- Holds the right end of the shaft that carries drive across a laser cutter's gantry.
- Fixed to the inner face of a 20 mm slotted profile. Datum: that face, the profile's top and its rear end.
- Available slot: 6.2 wide, centred 10 below the top, for M5 nuts.
- Shaft axis: 19.7 above the top and 2.5 behind the rear end, square to the face.
- Bearing: 608, 22 outside, 7 wide. Its inboard side lies 10 inboard of the face, against a shoulder on the shaft; it must not move outboard.
- The 8 mm shaft passes on outboard to a belt pulley, 17.5 mm from the bearing's middle. The pulley's hub, 16 across, starts 0.5 inboard of the face.
- Belt pull: up to 31 N toward the front.
- An angle connector covers the inner face from 59 to 79 mm ahead of the rear end, 20 to 40 below the top.
- Indoors, smoky air. 50 a year.

The shaft lies above and behind the end of the profile, so the holder is a plate that reaches back and up from the slot. It is 10 thick, which puts the bearing flush with its inner face. Of that, 7 mm is the seat and 3 mm a shoulder with a 19 mm opening: it stops the outer ring and clears the shaft and the pulley's hub.

Two M5 screws, 15 apart, hold the plate, and a 6 mm wide tongue between them sits in the slot and keeps it level. The front edge ends 50 mm ahead of the profile's rear end, 9 short of the angle connector.

It is printed in PETG, since 50 a year pay for no mould. Lying on its inner face, it has its layers parallel to the belt's pull. A printed hole is not true enough for a press fit, so the seat is then bored to 21.92, 0.08 under the bearing, with a 0.5 lead-in.

The part in OpenSCAD (millimetres):

```openscad
// Bearing holder. The shaft is the x axis and the profile's inner face is x = 0;
// the finished plate lies toward -x, with y to the rear and z up.

$fn = 96;
eps = 0.01;

CELL = 20;
SIDE_TOP = 3 * CELL;
SIDE_SLOT_Z = SIDE_TOP - CELL / 2;
CAR_TOP = 13;
CLEAR_5 = 5.5;
LEAD_IN = 0.5;
TONGUE_W = 6;
TONGUE_H = 1.2;
PLATE_TONGUE = 8;
BELT_PITCH = 2;
BELT_BACK = 0.376;
TEETH = 20;
PITCH_R = TEETH * BELT_PITCH / (2 * PI);
CAR_Z = SIDE_TOP + CAR_TOP;
// measured where the profile's top is z = 60 and its rear end y = 219
SHAFT_Y = 221.5;
SHAFT_Z = CAR_Z + BELT_BACK + PITCH_R;
BEARING_D = 22;
BEARING_W = 7;
BEARING_PRESS = 0.08;
BEARING_SHOULDER = 19;
PLATE_T = 10;
PLATE_HALF = 22;
PLATE_CHAMFER = 5;
PLATE_FRONT = -52.5;
PLATE_SHOULDER = 16;
PLATE_ROUND = 11;
PLATE_LEG_REAR = -23;
BEARING_PLATE_HEEL = -4;
BEARING_PLATE_FOOT = -37.5;
PLATE_SCREW_YS = [176, 191];  // the screws' y, measured as SHAFT_Y
PLATE_GRIP = 9;
PLATE_SPOT = 10;

seat = (BEARING_D - BEARING_PRESS) / 2;  // 608 bearing, flush with the inner face

// A rib along x that stands on z = 0 and centres itself in a profile's slot.
module tongue(length) {
    w = TONGUE_W / 2;
    rotate([90, 0, 90])
        linear_extrude(length, center = true)
            polygon([
                [-w, -eps], [w, -eps], [w, 0],
                [w - TONGUE_H, TONGUE_H], [TONGUE_H - w, TONGUE_H], [-w, 0]
            ]);
}

// The plate's outline, with the shaft at the origin.
module side() {
    half = PLATE_HALF;
    cut = PLATE_CHAMFER;
    polygon(concat(
        [[half, half - cut], [half - cut, half], [cut - half, half],
         [PLATE_LEG_REAR, PLATE_SHOULDER]],
        [for (i = [0:24]) let (a = 90 + i * 90 / 24)
            [PLATE_FRONT + PLATE_ROUND + PLATE_ROUND * cos(a),
             PLATE_SHOULDER - PLATE_ROUND + PLATE_ROUND * sin(a)]],
        [[PLATE_FRONT, BEARING_PLATE_FOOT], [PLATE_LEG_REAR, BEARING_PLATE_FOOT],
         [BEARING_PLATE_HEEL, -half], [half - cut, -half], [half, cut - half]]
    ));
}

// A screw's clearance hole and the spot face for its head, from z = 0 up.
module screw_hole() {
    translate([0, 0, -eps]) {
        cylinder(d = CLEAR_5, h = PLATE_T + 2 * eps);
        cylinder(d = PLATE_SPOT, h = PLATE_T - PLATE_GRIP + eps);
    }
}

// The bearing's seat with its lead-in, and the hole inside its shoulder, from z = 0 up.
module bearing_hole() {
    translate([0, 0, -eps]) {
        cylinder(r = seat, h = BEARING_W + eps);
        cylinder(r1 = seat + LEAD_IN + eps, r2 = seat, h = LEAD_IN + eps);
        cylinder(d = BEARING_SHOULDER, h = PLATE_T + 2 * eps);
    }
}

// Drawn flat, then stood up so that the shaft is the x axis.
rotate([90, 0, 90]) {
    translate([0, 0, -PLATE_T])
        difference() {
            linear_extrude(PLATE_T) side();
            for (y = PLATE_SCREW_YS)
                translate([y - SHAFT_Y, SIDE_SLOT_Z - SHAFT_Z, 0]) screw_hole();
            bearing_hole();
        }
    translate([(PLATE_SCREW_YS[0] + PLATE_SCREW_YS[1]) / 2 - SHAFT_Y, SIDE_SLOT_Z - SHAFT_Z, 0])
        tongue(PLATE_TONGUE);
}
```
